- One of two bearings at the root of a gripper finger's folding link. It also keeps the link centred between two frames.
- Pin: 4.96 mm, steel, fixed in the frames.
- Link: two cheeks, each 3 mm thick with a 6 mm bore. Their outer faces are 7.5 mm from the finger's middle plane.
- Frames: inner faces 12.8 mm from that plane.
- A moving push link passes through the gap between cheek and frame; its edge comes within 3.9 mm of the pin's axis.
- Load in a grip: up to 270 N radially on each bearing, with slow swings.
- Greased at assembly, in a palm that is open to dust.
- 2,000 a year.

The link needs a bearing in each cheek and a spacer out to each frame, and one turned bronze piece does both. The sleeve is 3 mm long, the thickness of the cheek, and is pressed in with 0.02 mm of interference.

Its flange grows into a collar 5.15 mm long. The gap is 12.8 - 7.5 = 5.3 mm, so 0.15 mm of end float is left on each side. The collar is 7 mm across: enough to shoulder on the cheek around the 6 mm bore, yet 0.4 mm clear of the push link at its closest.

The 5 mm bore runs through the whole length. Even if the sleeve alone carried the load, 270 N on 5 × 3 mm would be 18 MPa, which phosphor bronze takes at these slow swings.

The part in CadQuery (millimetres):

```python
"""Inner root bush."""

import cadquery as cq

PRESS = 0.02  # interference on a diameter up to 6; half as much again above
END_FLOAT = 0.15
INNER_W = 15
FORK_W = 9
FRAME_IN = 12.8
INNER_ROOT_BUSH = (5, 6, (INNER_W - FORK_W) / 2, 7, FRAME_IN - INNER_W / 2 - END_FLOAT)  # its flange reaches out to the frame


def tight(d):
    return d + (PRESS if d <= 6 else 1.5 * PRESS)


def bush(bore, d, length, flange, flange_t):
    """The flange stands on z = 0, the sleeve points down. Pressing it in takes up to 0.016 of the pin's play."""
    sleeve = tight(d)
    return (
        cq.Workplane("XY")
        .circle(flange / 2)
        .extrude(flange_t)
        .faces("<Z")
        .workplane()
        .circle(sleeve / 2)
        .extrude(length)
        .faces("<Z")
        .edges()
        .chamfer(0.2)
        .faces(">Z")
        .workplane()
        .hole(bore)
        .faces(">Z")
        .edges(cq.selectors.RadiusNthSelector(0))
        .chamfer(0.2)
    )


result = bush(*INNER_ROOT_BUSH)
```
